- Front of a benchtop machine, which holds the controls for a seated operator.
- Datum: the machine's middle, the console's foremost plane, and the base's underside; depths run backward.
- Behind: the top plate's front edge at depth 101, its top at height 212. The base begins at depth 17 and is 15 high.
- Two side sheets close the ends, flush at 400 overall.
- Facing the operator's eyes: a touch panel (cut-out 105 × 64, bezel 114 × 72) 107 left of the middle; a controller (cut-out 45 × 45, 60 deep) 24.5 right; four keys (16.2 holes) at 96.5, 120.5, 144.5 and 168.5 right.
- On an upright front: an emergency stop, 16.2 hole, 127 left, height 77.5.
- Hand force up to 60 N.
- Mains inside; wiped with isopropanol.
- 60 a year.

A seated operator looks down at the controls, so they sit on a slope. It rises 80 over a depth of 84, about 44°, and is √(80² + 84²) = 116 long. That takes the touch panel's 72 mm bezel with room for the bends. The emergency stop has the upright front below, apart from the keys.

One 1.5 mm sheet of DC01 steel makes top, slope, front and bottom lip with three bends of 2.5 inside radius. The cut-outs are lasered while it is flat. The sides are then welded in, which stiffens the sheet against a 60 N push, and the whole is powder-coated.

The top runs level with the top plate and stops 0.4 before its edge. The lip at the bottom turns back by 15.5. It stiffens the lower edge and ends 1.5 before the base, so the console can slide on from the front.

The part in CadQuery (millimetres):

```python
"""Console face, in the machine's coordinates: its foremost plane lies at y = -301, and the base's underside at z = 60."""

import math
import cadquery as cq

WIDTH, SHEET, SEAM = 400, 1.5, 0.4
DECK_FRONT = -200
DECK_TOP = 272
BASE_Z, BASE_T, BASE_FRONT = 60, 15, -284  # thickness and front edge
BASE_RELIEF = 1.5
BASE_TOP = BASE_Z + BASE_T
CONSOLE_FRONT, CONSOLE_BROW, CONSOLE_KNEE, COVER_BEND = -301, -217, 192, 2.5
CONSOLE_BACK, CONSOLE_LIP = DECK_FRONT - SEAM, BASE_FRONT - BASE_RELIEF
SLOPE = math.degrees(math.atan2(DECK_TOP - CONSOLE_KNEE, CONSOLE_BROW - CONSOLE_FRONT))
SCREEN_AT = (-107, 58)
SCREEN_CUT = (105, 64)
CONTROLLER_AT = (24.5, 48.5)
CONTROLLER_CUT = 45
BUTTON_W = 24
PANEL_HOLE = 16.2
BUTTONS = [(96.5 + k * BUTTON_W, 35) for k in range(4)]
STOP_X = -127
STOP_Z = 137.5


def near(y, z):
    return cq.selectors.NearestToPointSelector((0, y, z))


def console_block(inset, back):
    """The console as a full-width block, inset from its outer faces, as far back as the given points."""
    brow = (CONSOLE_BROW + inset * math.tan(math.radians(SLOPE / 2)), DECK_TOP - inset)
    knee = (CONSOLE_FRONT + inset, CONSOLE_KNEE - inset * math.tan(math.radians(45 - SLOPE / 2)))
    toe = (CONSOLE_FRONT + inset, BASE_Z + inset)
    return (
        cq.Workplane("YZ")
        .polyline([(CONSOLE_BACK, DECK_TOP - inset), brow, knee, toe, (CONSOLE_LIP, BASE_Z + inset), *back])
        .close()
        .extrude(WIDTH / 2, both=True)
        .edges(near(*brow) + near(*knee) + near(*toe))
        .fillet(COVER_BEND + SHEET - inset)
    )


back = [(CONSOLE_LIP, BASE_TOP), (CONSOLE_BACK, BASE_TOP)]
face = console_block(0, back).cut(console_block(SHEET, back))

panel_cuts = (
    cq.Workplane("XY", origin=(0, CONSOLE_FRONT, CONSOLE_KNEE))
    .transformed(rotate=(SLOPE, 0, 0))
    .moveTo(*SCREEN_AT)
    .rect(*SCREEN_CUT)
    .moveTo(*CONTROLLER_AT)
    .rect(CONTROLLER_CUT, CONTROLLER_CUT)
    .pushPoints(BUTTONS)
    .circle(PANEL_HOLE / 2)
    .extrude(-SHEET)
)
stop_hole = (
    cq.Workplane("XZ", origin=(STOP_X, CONSOLE_FRONT, STOP_Z))
    .circle(PANEL_HOLE / 2)
    .extrude(-SHEET)
)

result = face.cut(panel_cuts).cut(stop_hole)
```
